Tub under a small drone's body. Datum: craft centre, body joint plane z = 0, nose toward +y (mm).
- Body underside z −6; screws at (±21.2, ±13).
- Battery pack 35.4 wide, z −15.9 to −6.1, slides in from the rear until its front is at y 5.5. Side barbs stand 1.3 out, with catching faces at y −27. Its right front corner is missing (3.2 × 6); an upturned pack must stop early.
- Two contact strips, 4 wide, hook over a 1.2 wall at (±5, 8.2).
- Video board 33 × 19, centre y 20.6, underside z −11.2, screws (−13.6, 27.2) and (13.6, 14); needs air. Its switch, worked from below, slides 1.6 along y at (11.6, 22.6). Its aerial, a 0.6 wire, hangs out below at (−14.9, 22.1).
- Downward camera, 8 square, at y 15.6.
- Front camera, 21.2 wide, tilts 45° on 4 mm trunnions at y 39.7, z −7.1. Each trunnion has a 270° stop sector and a 4 × 1 O-ring that holds the tilt. The camera's flex, 12.5 wide at its tail, runs back to the video board. A bracket clamps the trunnions, with screws at (±13.1, 32.9); its plate, 1.1 thick, lies between tub and body from y 23 forward. A thumb may press 10 N at y 50.2.
- 1 m falls; 200,000 a year.

One polypropylene moulding, open at the top and rear, does the work of a tray, a bay and a camera mount. Its walls are 0.8 mm.

The bay is 36 mm wide, so each barb catches by about 1 mm in a notch in the wall. The pack rides on two low rails with ramped ends and stops against two blocks at y 5.5. A rib fills its missing corner; an upturned pack meets it 5.6 mm short of home. The 1.2 mm bulkhead has saddles for the contact strips and divides the bay from the video compartment.

Posts carry the video board. A pocket with a tapered mouth centres the downward camera over its hole. Slots serve a switch and cooling air.

At the nose are the lower halves of two cheeks, split at the pivot so that the camera is laid in from above. A 45° block in each cheek limits the tilt. The thumb's moment about the front wall, at y 31.3, is 10 × 19 = 190 N mm, so two gussets back each screw lug; this is to be tested.

The part in build123d (millimetres):

```python
"""Belly."""

import math
from build123d import *

WALL = 0.8  # polypropylene
HARD_WALL = 1.1
DRAFT = 1
FINE_DRAFT = 0.5  # ribs, bosses and bores
SCREW_L = 5
PILOT_D = 1.1
CLEAR_D = 1.6
BOSS_D = 3
TIP_ROOM = 0.6
SKIN_ROWS = [
    (17.7, 17.7, 0, 4, 3, 8.6, 15, 0.8, 6, 1.2),
    (19.5, 15.9, 4, 4, 3, 8.6, 13, 0.8, 6, 1.2),
    (22.5, 14.2, 12, 4.2, 3, 8.6, 9, 0.9, 6, 1.2),
    (26, 12.8, 20, 4.4, 3.1, 8.5, 6.5, 1.1, 6, 1.2),
    (31, 11.1, 27.5, 4.5, 3.2, 7.8, 5, 1, 6, 1.3),
    (36.5, 9.8, 34.5, 4.4, 3.2, 7, 4, 0.8, 6, 1.6),
    (42, 8.6, 41, 4.2, 3.1, 6.2, 3.2, 0.6, 5.4, 1.7),
    (47.5, 7.7, 47, 3.9, 3, 5.4, 2.7, 0.5, 4.7, 1.4),
    (53, 6.9, 53, 3.7, 2.9, 4.9, 2.4, 0.4, 4.6, 1.2),
    (57.5, 6.6, 57.5, 3.6, 2.8, 4.7, 2.2, 0.3, 4.6, 1.2),
    (61.5, 7.1, 61.5, 3.5, 2.8, 4.6, 2.8, 0.3, 5.2, 1.6),
    (64, 8.2, 64, 3.4, 2.6, 6.6, 4.6, 2.8, 9, 3),
    (68, 10, 68, 3.3, 2.3, 7.7, 6.8, 4, 16.2, 4.1),
    (73, 12.2, 73, 3.4, 2, 7.9, 9.3, 4.1, 16.2, 4.4),
    (77, 13.3, 76, 3.6, 1.7, 7.9, 11, 4, 16.2, 4),
    (81.5, 13.6, 78, 3.6, 1.6, 7.9, 11.9, 4, 16.2, 3.4),
    (86, 12.1, 79, 3.6, 1.6, 7.9, 11.8, 4, 16.2, 2.4),
    (89.8, 9.2, 79.8, 3.6, 1.6, 7.9, 11.4, 4, 16.2, 1.3),
    (92.2, 5.6, 80.3, 3.6, 1.6, 7.9, 11, 4, 16.2, 0.6),
    (93.2, 2.4, 80.6, 3.6, 1.6, 7.9, 10.7, 4, 16.2, 0.3),
    (93.2, 0, 80.8, 3.6, 1.6, 7.9, 10.3, 4, 16.2, 0.3),
]
UNDERSIDE = -SKIN_ROWS[0][8]
SLIP = 0.2
BOARD_T = 0.8
VIDEO_Y = 20.6
VIDEO_Z = -11.2
VIDEO_HOLES = [(-13.6, 6.6), (13.6, -6.6)]
WIFI_PAD, AERIAL_HOLE_D = (-14.9, 1.5), 2.2
SWITCH_AT = (11.6, 22.6)
SWITCH_TRAVEL = 1.6
BELLY_W, BELLY_REAR, NOSE, BELLY_BOTTOM = 37.6, -31, 31.3, -17.6
BELLY_FLOOR = BELLY_BOTTOM + WALL
BELLY_END = Plane((0, BELLY_REAR, UNDERSIDE), z_dir=Vector(0, 1, 0).rotate(Axis.X, 3))  # raked, so that the mould's halves can shut there
BELLY_EAR, BULKHEAD_Y, BULKHEAD_T, BRACKET_REAR = (21.2, 13), 8.2, 1.2, 23
PIVOT_Y, PIVOT_Z, TILT = 39.7, UNDERSIDE - HARD_WALL, 45
CHEEK_IN, CHEEK_OUT, CHEEK_R, CHEEK_END_R, CHEEK_EDGE = 10.9, 16.2, 5.2, 3, 1.5
CHEEK_SCREW, CHEEK_LUG_W, CHEEK_LUG_H = (13.1, 32.9), 4.4, 2.5
GUSSET, GUSSET_X = (4.5, 4.8), 1.1  # under each lower lug: reach and depth, and offset from its middle
TRUNNION_D = 4
CHEEK_BEARING = 0.9
STOP_X = (12.2, 13.4)
RING_CORD, FRICTION_R, FRICTION_X = 1, 3.2, 14.95  # an O-ring on each trunnion lies between its flange and the cheek's end wall
FRICTION_GAP = 0.75 * RING_CORD  # each ring presses with about 8 N; the two hold 12 N mm
FLANGE_X = FRICTION_X - FRICTION_GAP
FLEX_W = 13
MODULE_SIZE = 8
BARREL_L = 1.6
LENS_D = 5
DOWN_CAMERA_Y = 15.6
MODULE_POCKET = MODULE_SIZE + SLIP
PACK_FRONT = 5.5
PACK_TOP = UNDERSIDE - 0.4
PACK_H = 9.5
PACK_WALL = 0.9
LID_T = 0.7
PACK_BOTTOM = PACK_TOP - PACK_H
LATCH_END = -23.7
BARB_Y = -27
BARB_H = 2.6
GUARD_BOARD, POLE_X = (27, 7.9), 5
KEY_X, KEY_L = GUARD_BOARD[0] / 2 + 0.1 + PACK_WALL, 6  # one front corner is cut away; an upturned pack butts the bay's key 5.6 short of home
RAIL_X, RAIL_RAMP = 12, 20
CONTACT_T = 0.2
CONTACT_W = 4
CONTACT_TOP = UNDERSIDE - 0.3


def slope(angle):
    return math.tan(math.radians(angle))


def both(x, y):
    return [(x, y), (x, -y)]


def pair(x, y):
    return [(x, y), (-x, y)]


def pin(d, tip, root, mode=Mode.ADD, draft=FINE_DRAFT):
    """A round boss or cored hole along z, d across at its tip and growing toward its root."""
    radii = (d / 2, d / 2 + abs(root - tip) * slope(draft))
    with Locations((0, 0, (tip + root) / 2)):
        if draft:
            Cone(*(radii if tip < root else radii[::-1]), abs(root - tip), mode=mode)
        else:
            Cylinder(d / 2, abs(root - tip), mode=mode)


def pad(length, width, root, tip, mode=Mode.ADD, corner=0.0, at=((0, 0),), angle=0, draft=FINE_DRAFT):
    """Ribs, pads or pockets along z, length x width at their root and shrinking toward their tip."""
    with BuildSketch(Plane.XY.offset(root)) as outline:
        with Locations(*at):
            if corner:
                RectangleRounded(length, width, corner, rotation=angle)
            else:
                Rectangle(length, width, rotation=angle)
    for face in outline.faces():
        face = Plane.XY.offset(root) * face
        extrude(face if tip > root else -face, abs(tip - root), taper=draft, mode=mode)


def cheek_barrel(*section):
    """A round body about the pivot, from its half section in x and radius."""
    with BuildPart() as barrel:
        with BuildSketch(Plane.XY.offset(PIVOT_Z)):
            with Locations((0, PIVOT_Y)):
                Polygon(*section, align=None)
        revolve(axis=Axis((0, PIVOT_Y, PIVOT_Z), (1, 0, 0)))
    return barrel.part


def cheeks(side):
    """The upper (1) or lower (-1) halves of both cheeks, with their screw lugs."""
    reach = PIVOT_Y - CHEEK_R + 2 - NOSE
    with BuildPart() as halves:
        add(cheek_barrel((CHEEK_IN, 0), (CHEEK_OUT + 0.1, 0), (CHEEK_OUT, CHEEK_END_R), (CHEEK_OUT - CHEEK_EDGE, CHEEK_R), (CHEEK_IN + 0.2, CHEEK_R)))
        split(bisect_by=Plane.XY.offset(PIVOT_Z), keep=Keep.TOP if side > 0 else Keep.BOTTOM)
        wide, tip = (CHEEK_LUG_W, PIVOT_Z + CHEEK_LUG_H) if side > 0 else (BOSS_D + 0.2, PIVOT_Z - SCREW_L)
        pad(wide, reach, PIVOT_Z, tip, at=[(CHEEK_SCREW[0] + 0.1, NOSE - 0.4 + reach / 2)], draft=DRAFT)
        mirror(about=Plane.YZ)
    return halves.part


def cheek_rooms(bearing):
    """The hollows of both cheeks, and the trunnions' seats in inner walls of that thickness.."""
    start, radius = CHEEK_IN + bearing, CHEEK_R - HARD_WALL
    with BuildPart() as rooms:
        add(cheek_barrel((start, 0), (FRICTION_X + 0.05, 0), (FRICTION_X - 0.02, FRICTION_R), (FLANGE_X, radius), (start + 0.2, radius)))
        with Locations((CHEEK_IN + bearing / 2 + 0.2, PIVOT_Y, PIVOT_Z)):
            Cylinder((TRUNNION_D + SLIP) / 2, bearing + 0.6, rotation=(0, 90, 0))
        mirror(about=Plane.YZ)
    return rooms.part


def tilt_stops():
    """The block in the bottom of each lower cheek that the trunnion's sector meets at either end of the tilt.."""
    start, end, seat = CHEEK_IN + CHEEK_BEARING / 2, STOP_X[1] - SLIP, (TRUNNION_D + SLIP) / 2
    with BuildPart() as blocks:
        with BuildSketch(Plane.XZ.offset(-PIVOT_Y)):
            with Locations((start, PIVOT_Z - seat)):
                Rectangle(end - start, CHEEK_R - HARD_WALL / 2 - seat, align=(Align.MIN, Align.MAX))
        revolve(axis=Axis((0, PIVOT_Y, PIVOT_Z), (1, 0, 0)), revolution_arc=90 - TILT)
        mirror(about=Plane.YZ)
    return blocks.part


def gussets():
    """Two under each lower lug, down the belly's front wall.."""
    (reach, deep), root, wall = GUSSET, PIVOT_Z - SCREW_L, NOSE - WALL / 2
    with BuildPart() as ribs:
        pad(WALL, reach, root, root - deep, at=[(CHEEK_SCREW[0] + 0.1 + way * GUSSET_X, wall + reach / 2) for way in (1, -1)])
        split(bisect_by=Plane((0, wall + reach, root), z_dir=(0, -deep, reach)))
        mirror(about=Plane.YZ)
    return ribs.part


def belly_room():
    """The battery channel behind, the video compartment in front, and the notches in their walls.."""
    inner, bay_end, nose_start = BELLY_W - 2 * WALL, BULKHEAD_Y - BULKHEAD_T / 2, BULKHEAD_Y + BULKHEAD_T / 2
    with BuildPart() as room:
        pad(inner, bay_end - BELLY_REAR + 2, UNDERSIDE, BELLY_FLOOR, at=[(0, (bay_end + BELLY_REAR - 2) / 2)])
        pad(inner, NOSE - WALL - nose_start, UNDERSIDE, BELLY_FLOOR, corner=0.4, at=[(0, (NOSE - WALL + nose_start) / 2)])
        pad(BELLY_W + 4, 2 * (PIVOT_Y - BRACKET_REAR + 0.2), UNDERSIDE, PIVOT_Z, at=[(0, PIVOT_Y)], draft=3)  # step for the bracket
        pad(3, LATCH_END - BARB_Y + 1, UNDERSIDE, PACK_TOP - LID_T - BARB_H - 0.7, at=pair(BELLY_W / 2, (LATCH_END + BARB_Y) / 2 + 0.05), draft=3)
        pad(FLEX_W + 1.6, 3, UNDERSIDE, VIDEO_Z, at=[(0, NOSE)], draft=3)
        with BuildSketch(Plane.YZ) as saddle:  # for the contacts
            with Locations((BULKHEAD_Y, CONTACT_TOP - CONTACT_T)):
                Polygon((-1, 0.5), (-1, -0.7), (-0.3, 0), (0.3, 0), (1, -0.7), (1, 0.5), align=None)
        for way in (1, -1):
            extrude(saddle.sketch.moved(Pos(way * POLE_X)), CONTACT_W / 2 + 0.1, both=True)
        add(cheek_rooms(CHEEK_BEARING))
        add(tilt_stops(), mode=Mode.SUBTRACT)
        with Locations(*pair(*CHEEK_SCREW)):
            pin(PILOT_D, PIVOT_Z - SCREW_L, PIVOT_Z, draft=0)
    return room.part


inner, bay_end, floor = BELLY_W - 2 * WALL, BULKHEAD_Y - BULKHEAD_T / 2, BELLY_FLOOR - WALL / 2
with BuildPart() as belly:
    pad(BELLY_W, NOSE - BELLY_REAR, UNDERSIDE, BELLY_BOTTOM, corner=0.8, at=[(0, (NOSE + BELLY_REAR) / 2)])
    fillet(belly.edges().group_by(Axis.Z)[0], 0.6)
    pad(2 * BELLY_EAR[0] + 4, 4.2, UNDERSIDE, UNDERSIDE - WALL, corner=1.8, at=both(0, BELLY_EAR[1]), draft=0)
    add(cheeks(-1))
    add(gussets())
    add(belly_room(), mode=Mode.SUBTRACT)
    split(bisect_by=BELLY_END)
    # Battery channel: ramped rails, stops, the key that bars an upturned pack, and a window
    mouth, rail = BELLY_REAR + 0.7, PACK_BOTTOM - SLIP
    with BuildSketch(Plane.YZ) as runner:
        Polygon((mouth, floor), (BULKHEAD_Y, floor), (BULKHEAD_Y, rail), (mouth + (rail - BELLY_FLOOR) / slope(RAIL_RAMP), rail), (mouth, BELLY_FLOOR), align=None)
    for way in (1, -1):
        extrude(runner.sketch.moved(Pos(way * RAIL_X)), WALL / 2, both=True)
    pad(1, bay_end - PACK_FRONT + 0.5, floor, UNDERSIDE - 2, at=pair(RAIL_X, (bay_end + PACK_FRONT) / 2 + 0.25))
    key_end = PACK_FRONT - KEY_L + 0.4
    pad(1, BULKHEAD_Y - key_end, floor, UNDERSIDE - 0.6, at=[(KEY_X + 1.1, (BULKHEAD_Y + key_end) / 2)])
    pad(2 * RAIL_X - 3, 28, BELLY_FLOOR, BELLY_BOTTOM, Mode.SUBTRACT, 3, [(0, BELLY_REAR + 21)], draft=0)
    # Video compartment: posts, camera pocket with its lead-in, switch slot, vents and the aerial's hole
    for x, y in VIDEO_HOLES:
        with Locations((x, VIDEO_Y + y)):
            pin(BOSS_D, VIDEO_Z, floor)
            pin(PILOT_D, VIDEO_Z + BOARD_T - SCREW_L - TIP_ROOM, VIDEO_Z, Mode.SUBTRACT, 0)
        pad(3, 0.9, floor, VIDEO_Z, at=[(math.copysign(inner / 2 - 1.1, -x), VIDEO_Y + y * 1.25)])
    pocket, brim, middle = MODULE_POCKET + SLIP, BELLY_FLOOR + BARREL_L + 1.3, [(0, DOWN_CAMERA_Y)]
    pad(pocket + 2 * WALL, pocket + 2 * WALL, floor, brim, corner=0.8, at=middle)
    pad(pocket, pocket, brim, BELLY_FLOOR, Mode.SUBTRACT, at=middle, draft=0)
    pad(pocket + 0.8, pocket + 0.8, brim, brim - 1, Mode.SUBTRACT, at=middle, draft=25)
    with Locations((0, DOWN_CAMERA_Y)):
        pin(LENS_D + 0.8, BELLY_FLOOR, BELLY_BOTTOM, Mode.SUBTRACT, 0)
    with Locations((WIFI_PAD[0], VIDEO_Y + WIFI_PAD[1])):
        pin(AERIAL_HOLE_D, BELLY_FLOOR, BELLY_BOTTOM, Mode.SUBTRACT, 0)
    pad(3.1, 4 + SWITCH_TRAVEL, BELLY_FLOOR, BELLY_BOTTOM, Mode.SUBTRACT, 0.5, [SWITCH_AT], draft=0)
    pad(1.2, 9, BELLY_FLOOR, BELLY_BOTTOM, Mode.SUBTRACT, 0.5, [(-x, VIDEO_Y - 2) for x in (7, 9.3, 11.6)], draft=0)
    with GridLocations(2 * BELLY_EAR[0], 2 * BELLY_EAR[1], 2, 2):
        pin(CLEAR_D, UNDERSIDE, UNDERSIDE - WALL, Mode.SUBTRACT, 0)

result = belly.part
```
